A small door in a relay's cap must hold the test button in when it is turned up 90°, and free it when shut. Take the pivot axis as datum, y rearward along the shut door, z down into the relay. The cap's opening is 7.4 wide and 1.2 deep above z 0, from y −1.2, where its front edge stops the upright door, to y 9.6. A nail recess of the same depth runs on to y 11.7. From y 2.5 to 4.1 the opening is 8.6 wide, for bumps that keep the upright door in the cap until the cover closes the pivot seats. Its pivot seats are 1.5 wide and end at x ±4.4. A springy latch in it has its edge at y 6.9, z 0 to 1.1, from x −3.7 to 3.1.

The button's shoulders, 6.6 wide, lie at z 1.0 and carry a 0.2 ridge at y 0.15 and a 0.5 stop from y 1.05 rearward. They must be held 0.6 to 1.6 down and push back with up to 9 N. The button's tab, 2.5 wide, stands between them through the door's front end. A fingernail opens it. Two million a year.

The door is a lever with its cams moulded on, in PA6 V0, which slides well on the button. The plate is 7.2 x 1.2 mm and lies flush in the cap. Pins of 1.4 mm turn in the seats.

The front end is a fork with a 2.8 mm slot for the button's tab. Its tips are round cams that reach 2.1 mm from the pivot. Upright, they press the shoulders 2.1 − 1.0 = 1.1 mm down, in the middle of the range allowed. On the way they pass a farthest point of 2.2 mm and the 0.2 mm ridge, so the button goes 1.4 mm down and then comes back a little. That holds the door up against the button's spring force.

Shut, a hook 1.6 mm wide reaches 0.25 mm under the latch. Its sloped faces let it pull free. A square end would give a fingernail no hold, as the plate's lower edge lies on the floor of the nail recess with no gap. So a step 0.7 mm high and 0.5 mm deep is cut under the middle 5 mm of that end, and a nail about 0.5 mm thick gets under it. The step's roof is flat, because a nail would slip off a steep bevel as it lifts. On each side of the step, 1.1 mm of the edge still rests on the floor. The hook needs one slide in the mould.

The part in FreeCAD (millimetres):

```python
"""Lock door. The origin is on the pivot; the front ends of the fork are the cams."""

import math

import FreeCAD as App
import Part
from FreeCAD import Vector

PLAY = 0.1
CAP_Z = 2
DOOR_Y, DOOR_T, DOOR_W, DOOR_L, BUMP_Y = -10.3, 1.2, 7.2, 9.3, 3.3
DOOR_Z, DOOR_PIN, DOOR_PIN_L, DOOR_ROOT, DOOR_BACK = CAP_Z + DOOR_T, 1.4, 0.7, 4.8, 0.4
NOSE, HEEL, CAM_R = 2.1, 1, 0.4  # locked, it holds the button in by 1.1
HOOK_X, HOOK_W, HOOK_FACE, HOOK_H, HOOK_BARB = 2.2, 1.6, 6.8, 1.7, 0.35
NAIL_W, NAIL_L, NAIL_H = 5, 0.5, 0.7  # step that lets a fingernail under the plate's end
LATCH_Z = (DOOR_Z, DOOR_Z + 1.1)
BUTTON_W = 6.6
TAB_W = 2.5
TAB_Y = -8.6


def about(middle, size):
    return middle - size / 2, middle + size / 2


def prism(points, span, arc=None):
    """An outline of (y, z) extruded along X, closed by a line or by an arc through a point."""
    corners = [Vector(span[0], y, z) for y, z in points]
    edges = [Part.makeLine(a, b) for a, b in zip(corners, corners[1:])]
    if arc:
        edges.append(Part.Arc(corners[-1], Vector(span[0], *arc), corners[0]).toShape())
    else:
        edges.append(Part.makeLine(corners[-1], corners[0]))
    return Part.Face(Part.Wire(edges)).extrude(Vector(span[1] - span[0], 0, 0))


front, nose = PLAY - DOOR_T, (CAM_R - NOSE, HEEL - CAM_R)
diagonal = DOOR_T * math.sqrt(0.5)
door = prism([(PLAY, -DOOR_T), (DOOR_L, -DOOR_T), (DOOR_L, 0), (DOOR_ROOT, 0), (DOOR_ROOT - DOOR_BACK, DOOR_BACK), (front, DOOR_BACK), (front, 0)],
             about(0, DOOR_W), arc=(PLAY - diagonal, -diagonal))
cams = prism([(nose[0], HEEL - 2 * CAM_R), (-0.2, HEEL - 2 * CAM_R), (-0.2, DOOR_BACK), (front, HEEL), (nose[0], HEEL)],
             about(0, BUTTON_W), arc=(-NOSE, nose[1]))

# pivot pins and bumps on both sides
pin = Part.makeCylinder(DOOR_PIN / 2, DOOR_PIN_L, Vector(-DOOR_W / 2, 0, 0), Vector(-1, 0, 0))
bump = Part.makeCylinder(0.4, DOOR_T, Vector(-DOOR_W / 2, BUMP_Y, -DOOR_T))
sides = [pin, bump] + [s.mirror(Vector(0, 0, 0), Vector(1, 0, 0)) for s in (pin, bump)]
door = door.multiFuse([cams] + sides).removeSplitter()

# slot between the arms of the fork, open at the front
slot_end = TAB_Y + 0.8 - DOOR_Y
slot = Part.makeBox(TAB_W + 0.3, slot_end + NOSE + 1, DOOR_T + HEEL + 2,
                    Vector(-(TAB_W + 0.3) / 2, -NOSE - 1, -DOOR_T - 1))
door = door.cut(slot)

# step for the fingernail, open downward and to the rear
step = Part.makeBox(NAIL_W, NAIL_L + 1, NAIL_H + 1, Vector(-NAIL_W / 2, DOOR_L - NAIL_L, -NAIL_H))
door = door.cut(step)

under = LATCH_Z[1] - DOOR_Z - PLAY  # hook that snaps under the cap's latch
hook = prism([(HOOK_FACE - 1, 0), (HOOK_FACE, 0), (HOOK_FACE, under), (HOOK_FACE + HOOK_BARB, under + HOOK_BARB), (HOOK_FACE, HOOK_H), (HOOK_FACE - 1, HOOK_H)],
             about(HOOK_X, HOOK_W))

result = door.fuse(hook).removeSplitter()
Part.show(result)
```
